- Two air joints in a robot vacuum lie in one line: dust bin to chassis wall, and chassis wall to fan duct. The same part seals both.
- Each joint: two upright faces, 1.6 mm apart at the bin and 1.4 mm at the duct. The bin and the chassis wall have an opening 58 mm wide and 28 mm high.
- In the chassis wall this is a slot, open at the top. A tongue on the robot's top shell closes it down to the 28 mm when the shell goes on, after the seals.
- The duct is a hood, open at the front and below. Only the 1.8 mm edges of its sides and roof meet the seal; under the seal, a sill on the chassis closes the hood, 0.1 mm from its edges.
- The bin's face ends 4.8 mm above its opening.
- The bin is lifted straight up to be emptied, so its face slides along the seal; the seal stays on the chassis.
- Suction about 5 kPa; fine dust that has passed a filter.
- Neither joint has a clamp, so the seal must not push the bin away.
- Two per robot, 80,000 a year.

With no clamp, the seal must close by its own spring and press lightly. Soft foam, 2 mm thick, is squeezed by 20 percent at the bin and 30 percent at the duct. That bridges moulding scatter, yet lets the bin slide in and out. At the duct only the side and top bands are squeezed, by the hood's edges. Nothing presses on the lower band there: the sill closes the hood below it, and its 0.1 mm gaps, 5.5 mm high on each side, leak through about 1 mm², against 1,624 mm² of opening.

The ring is 59 × 29 mm inside, 0.5 mm clear of the opening on each side, so foam never hangs into the air stream if it is stuck on slightly off. Outside it is 67 × 37 mm. The band is 4 mm wide and ends 4.5 mm from the opening, just inside the bin's 4.8 mm of face.

It is cut from self-adhesive sheet on a steel-rule die. The adhesive side goes on the chassis, so the ring stays when the bin leaves. Over the slot the top band has only the shell's tongue behind it, which slides in later. There the backing paper is slit at both ends of the slot and stays on, as bare adhesive would catch the tongue and drag the foam down. The paper alone is not enough: pressed by the hood, the foam stands up to 0.6 mm into the open slot, in the tongue's way. So the tongue, drawn with a square foot, must get a bevel on the duct's side, 0.8 mm deep over its lowest 2.5 mm, which ends below the hood's roof edge. The bin, which would press its seal into the slot too, goes in after the shell. Over these 58 mm the band is held only by its ends and the squeeze; whether the sliding bin drags it out of line is still to be tried. Outer corners have a 2 mm radius, inner ones 1 mm. One shape for both joints means one die.

CAD program (CadQuery, mm):

```python
"""Outlet gasket, drawn where it sits on the robot: x to the robot's left from its middle, y up from the floor, z through the foam."""

import cadquery as cq

OUTLET = (33, 91, 46, 74)
GASKET_T = 2
OUTLET_GASKET = ((2, 4.5), (1, 0.5))


def oblong(x0, x1, y0, y1, r, grow):
    return (
        cq.Workplane("XY", origin=((x0 + x1) / 2, (y0 + y1) / 2, 0))
        .rect(x1 - x0 + 2 * grow, y1 - y0 + 2 * grow)
        .extrude(GASKET_T)
        .edges("|Z")
        .fillet(r)
    )


result = oblong(*OUTLET, *OUTLET_GASKET[0]).cut(oblong(*OUTLET, *OUTLET_GASKET[1]))
```
